Needed 80,000 times a year, this end fitting joins a drone's carbon arm tube, 22 mm outside and 19 mm inside, to its hinge; x runs outward along the tube from the joint's mouth. The hinge's bush faces stand 18.1 mm apart, its 6 mm pivots lie at x = -10 and 7 mm to one side, and wires must pass between them into the tube, which begins at x = 14. The fixed side carries half a cone, 34 mm across at the mouth and 31.2 mm at x = 11.4, and a sleeve wedges over it and this fitting: its two lugs reach in to 13.3 mm from the axis, are held near x = 22 when locked and slide 12 mm outward after a quarter turn back, up to a stop ring that is glued round this fitting from x = 34.7 to its outer end, and its sprung 3 mm ball clicks in at x = 16.5, while a rotor lifts with 45 N at x = 315.

A bond to the tube, a hinge and a bayonet must share one short fitting. I die-cast it in A380 and machine only the socket, pivots and dowel hole.

The socket is 30 mm deep with 0.1 mm for epoxy. At its middle the thrust gives 12.9 N m. As a couple over 20 mm this is about 640 N, or 2 MPa on the bond on average. A 3 mm dowel sets the tube's angle and backs up the glue.

A through pin would block the wires, so two separate shoulder screws carry the hinge. At the pivots the cheeks are about 5.6 mm thick, with a gap of about 6.7 mm between them. Each has a 6 mm pilot 1.2 mm deep, so that the shoulder and not the M4 thread takes the load.

The front carries the other half of the cone. Behind it stand two lugs with 6° ramps, shallow enough to hold by friction, and two channels between them let the sleeve slide. Small flutes take a locking ball.

CAD program (build123d, mm):

```python
"""Arm cuff."""

import math
from build123d import *

TUBE_D = 22
TUBE_START = 14
GLUE = 0.1
PIN = (-10, 7)
PIN_D = 6
PIN_PILOT = 1.2
CHEEK_OUT = 9
CHEEK_IN = 3.2
JAW_LENGTH, JAW_R, JAW_TIP_R, BARREL_R = 12, 17, 15.6, 13
CUFF_END = 44
SLEEVE_TRAVEL = 12
RAMP_X = 22
RAMP_ANGLE = 6
LUG_X = 13
LUG_R = 14.9
LUG_HALF = 7
DETENT_X = 16.5
PLUNGER_FACE = 13.5
BALL_D = 3
BALL_TRAVEL = 0.8
DOWEL_X = 27
DOWEL_D = 3
CUT = Mode.SUBTRACT
RIGHT = Plane.YZ


def slope(degrees):
    return math.tan(math.radians(degrees))


def polar(radius, degrees, x=0):
    return x + radius * math.cos(math.radians(degrees)), radius * math.sin(math.radians(degrees))


def box(x0, x1, y0, y1):
    return [(x0, y0), (x1, y0), (x1, y1), (x0, y1)]


def around(x, y, wide, high):
    return box(x - wide / 2, x + wide / 2, y - high / 2, y + high / 2)


def outline(corners, radius=0, inset=0):
    """A sketch: a polygon moved in by inset, with rounded corners. A corner may bring its own radius."""
    points = [Vector(*c[:2]) for c in corners]
    hand = math.copysign(1, sum(a.cross(b).Z for a, b in zip(points, points[1:] + points[:1])))
    turns = []
    for i, p in enumerate(points):
        a, b = (p - points[i - 1]).normalized(), (points[(i + 1) % len(points)] - p).normalized()
        na, nb = Vector(-a.Y, a.X) * hand, Vector(-b.Y, b.X) * hand
        mitre, convex = (na + nb) / (1 + na.dot(nb)), math.copysign(1, a.cross(b).Z * hand)
        r = corners[i][2] if len(corners[i]) > 2 else radius
        if r:
            r = convex * max(r - convex * inset, 0.3)
            centre = p + mitre * (inset + r)
            turns.append([centre - na * r, centre - mitre.normalized() * r, centre - nb * r])
        else:
            turns.append([p + mitre * inset])
    edges = []
    for before, turn in zip(turns[-1:] + turns, turns):
        edges.append(Edge.make_line(before[-1], turn[0]))
        if len(turn) == 3:
            edges.append(Edge.make_three_point_arc(*turn))
    return Face(Wire(edges))


def tiers(corners, radius, levels, mode=Mode.ADD, on=Plane.XY):
    """One outline lofted through levels of (height, inset)."""
    return loft([on.offset(z) * outline(corners, radius, inset) for z, inset in levels], ruled=True, mode=mode)


def block(corners, radius, z0, z1, draft=1.0, mode=Mode.ADD, on=Plane.XY, inset=0):
    """An extrusion from z0 to z1 that narrows by its draft."""
    if not draft:
        return extrude(on.offset(z0) * outline(corners, radius, inset), z1 - z0, dir=on.z_dir, mode=mode)
    return tiers(corners, radius, [(z0, inset), (z1, inset + abs(z1 - z0) * slope(draft))], mode, on)


def posts(spots, d, z0, z1, draft=1.0, mode=Mode.ADD, on=Plane.XY):
    """Round bosses, d across at z0, that narrow toward z1."""
    foot, high = (Align.CENTER, Align.CENTER, Align.MIN), abs(z1 - z0)
    with Locations(*[on.location * Pos(x, y, z0) * Rot(180 * (z1 < z0), 0, 0) for x, y in spots]):
        if draft:
            Cone(d / 2, d / 2 - high * slope(draft), high, align=foot, mode=mode)
        else:
            Cylinder(d / 2, high, align=foot, mode=mode)


def holes(spots, d, z0, z1, draft=0, on=Plane.XY):
    posts(spots, d, z0, z1, draft, CUT, on)


def turned(profile, mode=Mode.ADD, on=Plane.XY):
    """A profile of (radius, height) revolved about the plane's normal."""
    return revolve(on.location * (Plane.XZ * outline(profile)), Axis(on.origin, on.z_dir), mode=mode)


def cuff_bore(mode, stock=0):
    r = TUBE_D / 2 + GLUE
    turned([(0, 4), (9, 4), (9.4, TUBE_START), (r - 2 * stock, TUBE_START), (r - stock, CUFF_END), (0, CUFF_END)], mode, RIGHT)


RAMP = Plane((RAMP_X, 0, LUG_R - 1), z_dir=(1, -slope(RAMP_ANGLE), -slope(1)))
STOP_X = RAMP_X + LUG_HALF * slope(RAMP_ANGLE) + SLEEVE_TRAVEL


def cone_radius(x):
    """Of the cone that jaw and cuff make together."""
    return JAW_R - (JAW_R - JAW_TIP_R) * x / (JAW_LENGTH - 0.6)


def cuff_channel(mode):
    """The way between the cuff's lugs, along which the sleeve's slide."""
    block(around(0, 0, 40, 2 * LUG_HALF + 0.3), 0, RAMP_X - 2, CUFF_END, -0.6, mode, RIGHT)


def cuff_slot(mode):
    """The gap between the cheeks, and the wires' way on into the barrel."""
    block(around(0, 0, 40, 2 * CHEEK_IN), 0, 1.5, -20, -0.8, mode, RIGHT)
    block(around(0, 0, 17, 2 * CHEEK_IN), 3, 1.5, 4, 2, mode, RIGHT)


cast = False

cheek = [(3, -9, 0), (3, 9, 0), (0.5, 9, 0), (-6, 14, 5), (-17, 14, 6.5), (-17, 2, 6), (-1, -9, 2)]
with BuildPart() as cone:  # the jaw's other half
    turned([(0, 3.8), (BARREL_R - 0.5, 3.8), (cone_radius(4.5), 4.5), (JAW_TIP_R, JAW_LENGTH - 0.6), (BARREL_R - 0.5, JAW_LENGTH + 0.4), (0, JAW_LENGTH + 0.4)], on=RIGHT)
    block([(-2.5, 0), (-1.5, -25), (25, -25), (25, 25), (-1.5, 25)], 0, 0, LUG_X, 0, Mode.INTERSECT, RIGHT)
with BuildPart() as lug:
    posts([(0, 0)], 2 * LUG_R, RAMP_X - 2, STOP_X, 0, on=RIGHT)
    cuff_channel(CUT)
    split(bisect_by=Plane.XY)
    split(bisect_by=RAMP)
with BuildPart() as cuff:
    turned([(0, 0.5), (BARREL_R, 1.2), (BARREL_R + 0.22, JAW_LENGTH + 1), (BARREL_R + 0.22, RAMP_X - 2), (BARREL_R - 0.1, CUFF_END), (0, CUFF_END)], on=RIGHT)
    add([cone.part, lug.part, lug.part.rotate(Axis.X, 180)])
    tiers(cheek, 0, [(-CHEEK_OUT, 0.3), (0, 0), (CHEEK_OUT, 0.3)])
    cuff_slot(CUT)
    cuff_bore(CUT, 0.4 * cast)
    for click in (-15, 0, 15):  # flutes for the ball, with one to spare for wear
        holes([polar(PLUNGER_FACE - BALL_TRAVEL + BALL_D / 2 + 0.1, angle + click) for angle in (90, 270)], BALL_D + 0.2, DETENT_X - 2.5, DETENT_X + 2.5, on=RIGHT)
    if not cast:
        holes([PIN], 4, -CHEEK_OUT, CHEEK_OUT)
        for k in (-1, 1):
            holes([PIN], PIN_D, k * CHEEK_OUT, k * (CHEEK_OUT - PIN_PILOT))  # the screw's shoulder, not its thread, takes the load
        holes([(DOWEL_X, 0)], DOWEL_D, 0, JAW_R)

result = cuff.part
```
